- Carries the turning part of a 50 kg robot arm and lets its cables in from behind and up the middle.
- Datum: turn axis, floor face z = 0, x forward.
- Floor: M20 bolts at (±200, ±160), 16 mm dowels at (±115, ±195).
- Top, z = 180: a ring with a 240 mm spigot, 5 long, and twelve M12 on 332 mm. Twelve M16 screws on 184 mm go up into the ring from below.
- Rear, x = -375: connector plate, M6 at y = ±109, z = 19, 112 and 205.
- Cable clamp at x = -256: two M6, 96 apart across; its 12 x 68 mm rubber foot sits 5 deep.
- A 36 mm wide stop lever pivots on an M12 screw at x = -290, z = 213, and must be caught at 22.7 degrees either way.
- Everything stays below z = 230, and below 216 within 203 mm of the axis, where a stop dog passes.
- Peak tilting moment 7.8 kN m. 800 a year.

Weight does no harm on the floor, so this is cast iron, sand cast foot upward round one core. The foot is milled first and is the datum for the other faces.

A cone, 393 mm across above the foot and 359 at the top, carries the tilting moment. Its wall is near 30 mm. As a closed ring it sees about 3 MPa, more beside the cable passage. Four ribs run down towards the corner bolts.

The top opening is 228 mm, because the M16 heads on the 184 mm circle span 208 and must pass. Behind the cone is an open box, joined to the middle by a passage 196 mm wide, so the cables and the backs of the connectors lie inside the casting. The lever's pocket is milled into the box roof with its side walls at the stop angle, so the lever lies flat against iron. The 13 mm of roof left below it takes the M12 thread.

CAD program (FreeCAD, mm):

```python
"""Base."""

import math

import FreeCAD as App
import Part
from FreeCAD import Vector

CENTRE = (0, 0)
DRAFT = 2
PITCH = {3: 0.5, 4: 0.7, 5: 0.8, 6: 1, 8: 1.25, 10: 1.5, 12: 1.75, 16: 2, 20: 2.5}
CLEAR = {3: 3.4, 4: 4.5, 5: 5.5, 6: 6.6, 8: 9, 10: 11, 12: 13.5, 16: 17.5, 20: 22}


def point(way, level, at=CENTRE):
    u, v = at
    return Vector(*{"X": (level, u, v), "Y": (u, level, v), "Z": (u, v, level)}[way[-1]])


def sign(way):
    return -1 if way[0] == "-" else 1


def polar(r, angle, centre=CENTRE):
    return (centre[0] + r * math.cos(math.radians(angle)), centre[1] + r * math.sin(math.radians(angle)))


def circle_of(d, count, start=0, centre=CENTRE):
    return [polar(d / 2, start + k * 360 / count, centre) for k in range(count)]


def corners_of(width, height, centre=CENTRE):
    return [(centre[0] + a * width / 2, centre[1] + b * height / 2) for a, b in ((1, 1), (-1, 1), (-1, -1), (1, -1))]


def oblong(u0, u1, v0, v1, r=0):
    return [(u0, v0, r), (u1, v0, r), (u1, v1, r), (u0, v1, r)]


def both_sides(half):
    return [*half, *((p[0], -p[1], *p[2:]) for p in half[::-1])]


def outline(corners, way="Z", level=0):
    """A flat wire through corners (u, v) or (u, v, radius)."""
    at = [point(way, level, c[:2]) for c in corners]
    stops = []
    for k, c in enumerate(corners):
        r = c[2] if len(c) > 2 else 0
        if not r:
            stops.append([at[k]])
            continue
        a = (at[k - 1] - at[k]).normalize()
        b = (at[(k + 1) % len(at)] - at[k]).normalize()
        half = a.getAngle(b) / 2
        middle = (a + b).normalize()
        stops.append([at[k] + a * (r / math.tan(half)), at[k] + middle * (r / math.sin(half) - r), at[k] + b * (r / math.tan(half))])
    edges = []
    for here, there in zip(stops, stops[1:] + stops[:1]):
        if len(here) == 3:
            edges.append(Part.Arc(*here).toShape())
        if (here[-1] - there[0]).Length > 1e-6:
            edges.append(Part.LineSegment(here[-1], there[0]).toShape())
    return Part.Wire(edges)


def inset(corners, by):
    """The same outline, drawn in all round."""
    at = [Vector(c[0], c[1], 0) for c in corners]
    hand = math.copysign(1, sum(a.cross(b).z for a, b in zip(at, at[1:] + at[:1])))
    out = []
    for k, c in enumerate(corners):
        a = (at[k] - at[k - 1]).normalize()
        b = (at[(k + 1) % len(at)] - at[k]).normalize()
        p = at[k] + Vector(-a.y - b.y, a.x + b.x, 0) * (hand * by / (1 + a.dot(b)))
        out.append((p.x, p.y, max(c[2] - by * hand * math.copysign(1, a.cross(b).z), 0.5) if len(c) > 2 and c[2] else 0))
    return out


def round_end(solid, way, level, r):
    """Rounds the edges that lie at a level."""
    axis = point(way, 1)
    return solid.makeFillet(r, [e for e in solid.Edges if abs(e.CenterOfMass.dot(axis) - level) < 1e-4])


def slab(corners, way, start, end, draft=0, edge=0):
    """An outline drawn out from one level to another, narrowing by its draft, with the far edge rounded."""
    if draft:
        far = inset(corners, abs(end - start) * math.tan(math.radians(draft)))
        solid = Part.makeLoft([outline(corners, way, start), outline(far, way, end)], True, True)
    else:
        solid = Part.Face(outline(corners, way, start)).extrude(point(way, end - start))
    return round_end(solid, way, end, edge) if edge else solid


def turned(profile, way="Z", centre=CENTRE):
    """A profile of (radius, level) or (radius, level, corner radius), turned about an axis."""
    across = {"X": "Z", "Y": "Z", "Z": "Y"}[way[-1]]
    corners = [((h, centre[0] + r) if way[-1] == "X" else (centre[0] + r, h)) + tuple(rest) for r, h, *rest in profile]
    return Part.Face(outline(corners, across, centre[1])).revolve(point(way, 0, centre), point(way, 1), 360)


def cutters(profile, way, level, spots):
    """A profile of (radius, height above the level), turned at each spot."""
    return [turned([(r, level + sign(way) * h) for r, h in profile], way, s) for s in spots]


def seat(way, level, centre, d, height, lead=0):
    r = d / 2
    mouth = [(r, height - lead), (r + lead, height)] if lead else [(r, height)]
    return cutters([(0, 0), (r, 0), *mouth, (0, height)], way, level, [centre])


def drilled(way, level, spots, d, depth, spot=None):
    r = d / 2
    top = [(0, spot[1]), (spot[0] / 2, spot[1]), (spot[0] / 2, 0)] if spot else [(0, 0)]
    return cutters([*top, (r, 0), (r, -depth), (0, -depth)], way, level, spots)


def tap_drill(d):
    return round(d - PITCH[d] + 0.01, 1)


def tapped(way, level, spots, d, depth, through=False):
    if through:
        return drilled(way, level, spots, d, depth)
    r, core = d / 2, tap_drill(d) / 2
    deep = depth + 3 * PITCH[d]  # how deep the drill's full diameter goes
    tip = core / math.tan(math.radians(59))
    return cutters([(0, 0), (r, 0), (r, -depth), (core, -depth), (core, -deep), (0, -deep - tip)], way, level, spots)


def clear_for(way, level, spots, screw, depth, spot=None):
    return drilled(way, level, spots, CLEAR[screw], depth, spot)


def flat(way, level, corners, height):
    """A flat that is milled within an outline, for height above its level."""
    return slab(corners, way, level, level + sign(way) * height)


def blend(before, solid, r):
    """Adds a boss or rib to a casting, with a fillet along the line where they meet."""
    joined = before.fuse(solid).removeSplitter().Solids[0]
    skins = [before.Shells[0], solid.Shells[0]]
    seam = []
    for e in joined.Edges:
        if e.Length < 1e-6:
            continue
        middle = Part.Vertex(e.valueAt((e.FirstParameter + e.LastParameter) / 2))
        if all(s.distToShape(middle)[0] < 1e-3 for s in skins):
            seam.append(e)
    return joined.makeFillet(r, seam)


STOCK = 3  # cast on every machined face
FOOT_T, BASE_H, BASE_BACK = 32, 180, -375
FOOT = both_sides([(208, 78, 40), (231, 114, 25), (231, 192, 30), (196, 225, 30), (112, 225, 30), (84, 209, 40), (-84, 209, 40), (-112, 221, 30), (-192, 221, 30), (-229, 184, 30)])
FOOT_BOLTS = corners_of(400, 320)
HOLD_SPIGOT, HOLD_BOLTS = 240, circle_of(332, 12, 15)
BACK_MID, BOX_FLOOR, BOX_SADDLE = 112, 23, (-256, 0)
SADDLE_SPAN, GRIP_SUNK, CAST_SLOT = 96, 5, (76, 12)  # each rubber grip of the harness stands in a slot under its saddle
BOX_SADDLE_HOLES = tapped("-Z", 0, circle_of(SADDLE_SPAN, 2, 90, BOX_SADDLE), 6, BOX_FLOOR, True)
BACK_SCREWS = [*corners_of(218, 186, (0, BACK_MID)), (109, BACK_MID), (-109, BACK_MID)]
FOOT_HOLES = clear_for("+Z", FOOT_T - 2, FOOT_BOLTS, 20, FOOT_T - 2, spot=(42, 4))
BASE_FLATS = [flat("-Z", 0, oblong(-400, 252, -230, 230), STOCK), flat("-X", BASE_BACK, oblong(-147, 147, -8, 230), 2 * STOCK)]
STOP_PAST = 3  # degrees from the end of a range to its stop
DOG_R = 189
DOG_D = 24
LEVER_AT = (-290, 0)
LEVER_Z = 213
LEVER_HALF = 18
BOX_TOP = 224
DOG_END = Vector(*polar(DOG_R, 180 - STOP_PAST), 0) - Vector(*LEVER_AT, 0)
LEVER_SWING = math.degrees(math.atan2(DOG_END.y, DOG_END.x) + math.asin((DOG_D / 2 + LEVER_HALF) / DOG_END.Length))
POCKET_APEX = polar(LEVER_HALF / math.sin(math.radians(LEVER_SWING)), 180, LEVER_AT)
LEVER_POCKET = flat("+Z", LEVER_Z, [(*POCKET_APEX, 14), *((*polar(150, side * LEVER_SWING, POCKET_APEX), 9) for side in (-1, 1))], BOX_TOP - LEVER_Z)
LEVER_HOLE = tapped("+Z", LEVER_Z, [LEVER_AT], 12, 13, True)
BASE_CUTS = [
    seat("+Z", BASE_H, CENTRE, 372, STOCK),
    seat("+Z", BASE_H - 8, CENTRE, HOLD_SPIGOT, 8, 1),
    tapped("+Z", BASE_H, HOLD_BOLTS, 12, 22),
    FOOT_HOLES,
    drilled("+Z", FOOT_T, corners_of(230, 390), 16, FOOT_T),
    tapped("-X", BASE_BACK, BACK_SCREWS, 6, 12),
]


def base_skin():
    rib = Part.makeLoft([outline(oblong(170, 227, -15, 15, 5), "Z", 26), outline(oblong(160, 194, -12, 12, 5), "Z", 166)], True, True)
    rib = round_end(rib, "Z", 166, 4)
    skin = turned([(0, 10), (199, 10), (179, BASE_H + STOCK), (0, BASE_H + STOCK)])
    for angle in (45, 135, 225, 315):
        skin = blend(skin, rib.rotated(Vector(0, 0, 0), Vector(0, 0, 1), angle), 5)
    skin = skin.fuse(slab(oblong(-300, -60, -112, 112, 10), "Z", -STOCK, 170, 1.2, 8)).removeSplitter()
    skin = skin.fuse(slab(oblong(BASE_BACK - 2 * STOCK, -211, -128, 128, 6), "Z", -STOCK, BOX_TOP, 1.1, 4)).removeSplitter()
    return blend(skin, slab(FOOT, "Z", -STOCK, FOOT_T, 3, 4), 3)


def base_rooms():
    return [
        turned([(0, -40), (172, -40), (172, 0), (152, 142, 14), (114, 142, 5), (114, 215), (0, 215)]),
        slab(oblong(-98, 98, 24, 134, 16), "X", -90, -250),
        slab(oblong(-99, 99, BOX_FLOOR, 200, 20), "X", BASE_BACK - 45, -234, edge=8),
        slab([(*c, 2) for c in corners_of(*CAST_SLOT[::-1], BOX_SADDLE)], "Z", BOX_FLOOR + 1, BOX_FLOOR - GRIP_SUNK, DRAFT),
    ]


result = base_skin()
for tools in (base_rooms(), BASE_FLATS, [LEVER_POCKET], *BASE_CUTS, BOX_SADDLE_HOLES, LEVER_HOLE):
    for tool in tools:
        result = result.cut(tool)

Part.show(result)
```
